Two like halves close round the end of a 7 mm encoder cable and its nine-way plug, and hold the cable so that its crimped wires carry no pull; 100,000 halves are needed a year. Taking the shell's front face as datum and the cable's axis as centre, the plug is 14.5 mm square, reaches 2.8 mm into the shell, and has a rim there 0.6 mm high and 1.2 mm long at its inner end; mating pushes it inward and unplugging pulls it out. The wires need room to spread from the cable to the plug, and service staff must be able to open the shell with a screwdriver.

One mould should serve both halves, so everything that joins them has its opposite number across the axis.

- One side has a tongue about 1 mm high and the other a recess for it. One screw place has a seat for a head and the other a pocket for a nut. Two M2.5 × 8 screws therefore go in from opposite sides.
- The front wall, 1.6 mm thick, catches the plug's rim when it is pulled. A rib 1.4 mm thick, 0.1 mm behind the plug, takes the push of mating.
- The cable's groove is 7 mm across. A rib 1.5 mm long narrows it to 6.2 mm and bites 0.4 mm into the jacket all round. It lies between the two screws, where they press hardest.
- The shell is 20.5 mm long. It slopes from a half height of 9.3 mm at the plug to 5.8 mm at the cable, which leaves the wires room to spread.
- PA6-GF30 is tough enough for a plug that gets dropped.

CAD program (build123d, mm):

```python
"""Plug shell. One of two like halves, which meet at z = 0."""

from build123d import *

UP = (Align.CENTER, Align.CENTER, Align.MIN)
DOWN = (Align.CENTER, Align.CENTER, Align.MAX)
DRAFT = 1  # degrees, on outer walls
CABLE_D = 7
SIGNAL_W = 14.5
SIGNAL_IN = 2.8
SIGNAL_RIM = 0.6
SHELL_L, SHELL_H, SHELL_WALL, SHELL_CORNER = 20.5, 19.6, 1.6, 0.8
SHELL_FRONT, SHELL_REAR, SHELL_SHOULDER, SHELL_NECK = 9.3, 5.8, 6, 12.6  # half widths, and where the slope starts and ends
SHELL_SCREW_X, SHELL_SCREW_Y = 16.6, 6.3
SHELL_HEAD_SEAT = 2.2
SHELL_NUT_SEAT = 3.7
SHELL_GRIP_D = 6.2
SHELL_GRIP_L = 1.5
SHELL_RIB_T, SHELL_RIB_IN, SHELL_RIB_PLAY = 1.4, 6.3, 0.1  # the rib behind the plug's rim takes the push of mating
SHELL_TONGUE_FROM, SHELL_TONGUE_TO, SHELL_TONGUE_H = 3.9, 14, 1
SHELL_NOTCH_L, SHELL_NOTCH_W, SHELL_NOTCH_H = 2.4, 11, 0.6
SHELL_SCREW_CLEAR = 2.7
SHELL_HEAD_D = 5.2
NUT_AF = 5


def rounded(corners):
    """A polygon from corners (x, y) or (x, y, radius)."""
    with BuildSketch() as shape:
        Polygon(*[c[:2] for c in corners], align=None)
        for x, y, radius in (c for c in corners if len(c) > 2):
            fillet(shape.vertices().sort_by_distance((x, y, 0))[0], radius)
    return shape.sketch


def shell_side(wall):
    """The side view of a half shell, less a wall."""
    bend = wall * 0.25
    return Plane.XZ * rounded([(-1, -SHELL_H), (SHELL_L + 1, -SHELL_H), (SHELL_L + 1, SHELL_REAR - wall), (SHELL_NECK - bend, SHELL_REAR - wall, 2), (SHELL_SHOULDER - bend, SHELL_FRONT - wall, 1), (-1, SHELL_FRONT - wall)])


tongue, mouth = SHELL_TONGUE_TO - SHELL_TONGUE_FROM, SIGNAL_W / 2 + 0.1
with BuildPart() as shell:
    with BuildSketch(), Locations((SHELL_L / 2, 0)):
        RectangleRounded(SHELL_L, SHELL_H, SHELL_CORNER)
    extrude(amount=SHELL_FRONT, taper=DRAFT / 2)
    extrude(shell_side(0), amount=SHELL_H, both=True, mode=Mode.INTERSECT)
    fillet([e for e in shell.edges() if e.bounding_box().min.Z > 1 and (abs(e.center().Y) > SHELL_H / 2 - 0.6 or abs(e.center().X - SHELL_L / 2) > SHELL_L / 2 - 0.6)], 0.5)
    with BuildSketch(), Locations((SHELL_WALL, 0)):
        Rectangle(SHELL_NECK - SHELL_WALL, SHELL_H - 2 * SHELL_WALL, align=(Align.MIN, Align.CENTER))
    room = extrude(amount=SHELL_FRONT, taper=DRAFT / 2, mode=Mode.PRIVATE) & extrude(shell_side(SHELL_FRONT - SIGNAL_W / 2 - SIGNAL_RIM - 0.05), amount=SHELL_H, both=True, mode=Mode.PRIVATE)
    add(room, mode=Mode.SUBTRACT)
    with BuildSketch(Plane.YZ.offset(SIGNAL_IN + SHELL_RIB_PLAY)):
        Rectangle(SHELL_H - SHELL_WALL, SHELL_FRONT - SHELL_WALL / 2, align=UP[1:])
        Trapezoid(2 * SHELL_RIB_IN + 0.1, SHELL_RIB_IN, 90 - DRAFT / 2, align=UP[1:], mode=Mode.SUBTRACT)
    extrude(amount=SHELL_RIB_T)
    with BuildSketch(Plane.YZ):
        Trapezoid(2 * mouth + 0.1, mouth, 90 - DRAFT / 2, align=UP[1:])
    extrude(amount=SHELL_WALL + 0.5, mode=Mode.SUBTRACT)
    # the cable's groove, with a rib between the screws
    rib = (SHELL_SCREW_X - SHELL_GRIP_L / 2, SHELL_SCREW_X + SHELL_GRIP_L / 2)
    groove = [(SHELL_NECK - 1, 0), (SHELL_NECK - 1, CABLE_D / 2), (rib[0], CABLE_D / 2), (rib[0], SHELL_GRIP_D / 2), (rib[1], SHELL_GRIP_D / 2), (rib[1], CABLE_D / 2), (SHELL_L + 1, CABLE_D / 2), (SHELL_L + 1, 0)]
    revolve(rounded(groove), Axis.X, mode=Mode.SUBTRACT)
    with Locations((SHELL_TONGUE_FROM + tongue / 2, SHELL_WALL / 2 - SHELL_H / 2)):
        Box(tongue - 0.2, SHELL_WALL, SHELL_TONGUE_H - 0.1, align=DOWN)
    with Locations((SHELL_TONGUE_FROM + tongue / 2, SHELL_H / 2 - SHELL_WALL / 2)):
        Box(tongue, 2 * SHELL_WALL, SHELL_TONGUE_H, align=UP, mode=Mode.SUBTRACT)
    with Locations((0, 0, SHELL_FRONT)):
        Box(2 * SHELL_NOTCH_L, SHELL_NOTCH_W, 2 * SHELL_NOTCH_H, mode=Mode.SUBTRACT)
    with Locations((SHELL_SCREW_X, -SHELL_SCREW_Y, SHELL_HEAD_SEAT)):
        Cone(SHELL_HEAD_D / 2, SHELL_HEAD_D / 2 + 0.1, SHELL_REAR, align=UP, mode=Mode.SUBTRACT)
    with BuildSketch(Plane.XY.offset(SHELL_NUT_SEAT)):
        with Locations((SHELL_SCREW_X, SHELL_SCREW_Y)):
            RegularPolygon(NUT_AF / 2 + 0.05, 6, major_radius=False)
    extrude(amount=SHELL_REAR, mode=Mode.SUBTRACT)
    with Locations((SHELL_SCREW_X, 0)), GridLocations(0, 2 * SHELL_SCREW_Y, 1, 2):
        Hole(SHELL_SCREW_CLEAR / 2)

result = shell.part
```
